Condensate drips from the glass door of a floor-standing incubator. This part catches it below the door. Heights are from the floor, sideways positions from the cabinet's middle, depths forward from the sill's face.

- The door is 916 mm wide, its underside at 135 mm, 15 to 55 mm forward. The door seal's frame on the cabinet also starts at 135 mm.
- Sill nuts: M4 at height 122, 0 and ±290 sideways; M6 at height 113.5, ±349, ±389 and ±428. A hinge bracket is bolted over this part at one end, left or right.
- A screw under the door swings outward with it, its tip at height 118.5.
- Drain: a tube, 10 mm outside and 8 mm inside, enters the sill at height 93, 314 mm to the right.
- Separate flat plates close the ends.
- Stand out no further than the door handle, 95 mm.
- Standing water, 70% ethanol.
- 400 a year.

Water lies in this part and ethanol reaches it, so it is 1.2 mm stainless 304: laser-cut, folded to a U, and passivated after its end plates and drain tube are welded on.

It is 942 mm long, 13 mm more than the door at each end, and 73 mm deep, 18 mm beyond the door's face. The back leg rises to 132 mm, 3 mm short of the seal's frame, and takes both rows of screws. It is a single flat thickness, so the hinge bracket beds squarely on it. Holes at both ends suit either hinge position.

The front lip stops at 108 mm, which leaves 10.5 mm under the door's swinging screw.

The 10.2 mm drain hole sits as low as the flat of the back leg allows, 0.5 mm above the bend. The tube's bore still starts 2.8 mm above the trough's floor, so a shallow layer stays behind and has to be wiped out. Folding would pull a full-size hole so near the bend out of round, and the tube has only 0.2 mm of play in it. The laser therefore cuts a 5 mm pilot, its edge 3.1 mm above the bend, and the hole is opened to 10.2 mm after folding.

CAD program (OpenSCAD, mm):

```openscad
// Trough.

$fn = 96;

CLEAR = 5;
SKIN = 1.2;
TROUGH_W = 942;
TROUGH_D = 73;
TROUGH_Z = 85;
TROUGH_LIP = 108;
TROUGH_TOP = 132;
DRAIN_X = 314;
DRAIN_Z = 93;
DRAIN_D = 10;
DOOR_Z = 135;
BUSH_COLLAR = 2.5;
HINGE_T = 6;
HINGE_HOLES = [349, 389, 428];
HINGE_DROP = 19;
HINGE_Z = DOOR_Z - BUSH_COLLAR;
eps = 0.1;

DRAIN = [DRAIN_X, -SKIN, DRAIN_Z];
TROUGH_SCREWS = [for (x = [-290, 0, 290]) [x, -SKIN, 122]];
LOWER_BOLTS = [for (s = [1, -1], x = HINGE_HOLES) [s * x, -SKIN - HINGE_T, HINGE_Z - HINGE_DROP]];  // for either hand

// Holes through the upright back, along y.
module holes(places, d, reach = 10) {
    for (p = places)
        translate(p)
            rotate([90, 0, 0])
                cylinder(d = d, h = 2 * reach, center = true);
}

// Outline of the trough, set in from its outer faces; the inner bend radius is one thickness.
module outline(inset, top) {
    hull() {
        for (y = [-TROUGH_D + 2 * SKIN, -2 * SKIN])
            translate([y, TROUGH_Z + 2 * SKIN])
                circle(r = 2 * SKIN - inset);
        translate([-TROUGH_D + inset, top - 1])
            square([TROUGH_D - 2 * inset, 1]);
    }
}

module section() {
    difference() {
        outline(0, TROUGH_TOP);
        outline(SKIN, TROUGH_TOP + 1);
        // the front stops at the lip
        translate([-TROUGH_D - 1, TROUGH_LIP])
            square([SKIN + 2, TROUGH_TOP - TROUGH_LIP + 1]);
    }
}

difference() {
    rotate([90, 0, 90])
        linear_extrude(height = TROUGH_W, center = true)
            section();
    holes(TROUGH_SCREWS, CLEAR);
    holes(LOWER_BOLTS, 7);
    holes([DRAIN], DRAIN_D + 0.2);
}
```
